In the forked handle of a load binder a pawl rocks on a pin, which must stay in for good without squeezing the fork, because the pawl and a wheel turn between its cheeks. The cheeks are each 6.5 mm thick and 20 mm apart, with a 10.2 mm hole in the near one and an 8.2 mm hole in the far one; the pawl between them has a 10.4 mm bore and a boss 19.4 mm long. A full pull on the handle puts 8.1 kN on the pin across its axis, shared by the two cheeks, and 50,000 are fitted a year to binders that live outdoors.

Closing an ordinary rivet would draw the cheeks together onto the pawl. I step the shank instead: 10 mm through the near cheek and the pawl, then a shoulder that bears on the inside of the far cheek, and an 8 mm tail beyond. Only the far cheek is clamped. The 14 mm domed head stands 0.3 mm off the near cheek, so the two seats cannot fight each other.

The tail's end is hollow, 5.5 mm across, and is rolled outward into a 12 mm bead 1.4 mm high. A hollow end rolls over with much less force than a solid one needs, so the shank does not swell.

The hollow stops 4 mm short of the shoulder, so the tail is solid where it is sheared: 4.05 kN on 50 mm², or 81 MPa. I choose soft cold-heading steel C10C, which is cold formed to this shape at this volume and then rolls without cracking. The 8.1 kN also bends the 10 mm shank between the cheeks, at up to about 340 MPa, so it may take a set; a full pull on the handle must show.

The part in CadQuery (millimetres):

```python
"""Rivet."""

import math

import cadquery as cq

HEAD_T = 33
SLOT_W = 20
RIVET_HEAD_D, RIVET_HEAD_H = 14, 4  # the height is from the cheek
RIVET_RELIEF = 0.3  # under the head, so that only the shoulder seats
RIVET_D, TAIL_D = 10, 8
TAIL_HOLE, TAIL_SOLID = 5.5, 5  # the hollow end rolls over with too little force to swell the shank
TAIL_FLOOR = [(0, 1 - SLOT_W / 2 - TAIL_SOLID), (TAIL_HOLE / 2, -SLOT_W / 2 - TAIL_SOLID)]
ROLL_L, ROLL_D, ROLL_H = 4, 12, 1.4  # what stands out of the cheek, and the bead that it makes
rolled = True

face, hole = HEAD_T / 2, TAIL_HOLE / 2
bead = [(hole, -face - ROLL_H), (ROLL_D / 2, -face - ROLL_H), (ROLL_D / 2, -face), (TAIL_D / 2, -face)]
tail = bead if rolled else [(hole, -face - ROLL_L), (TAIL_D / 2, -face - ROLL_L)]

# the domed head is a cap of a sphere centred on the axis
top = face + RIVET_HEAD_H
dome_h = RIVET_HEAD_H - RIVET_RELIEF
dome_r = ((RIVET_HEAD_D / 2) ** 2 + dome_h**2) / (2 * dome_h)
mid_angle = math.atan2(dome_h, RIVET_HEAD_D / 2)
dome_mid = (dome_r * math.sin(mid_angle), top - dome_r * (1 - math.cos(mid_angle)))

rivet = (
    cq.Workplane("XZ")
    .polyline([
        (0, top), *TAIL_FLOOR, *tail, (TAIL_D / 2, -SLOT_W / 2), (RIVET_D / 2, -SLOT_W / 2),
        (RIVET_D / 2, face + RIVET_RELIEF), (RIVET_HEAD_D / 2, face + RIVET_RELIEF),
    ])
    .threePointArc(dome_mid, (0, top))
    .close()
    .revolve(360, (0, 0, 0), (0, 1, 0))
)
if rolled:
    rivet = rivet.faces("<Z").edges().fillet(ROLL_H - 0.1)

result = rivet
```
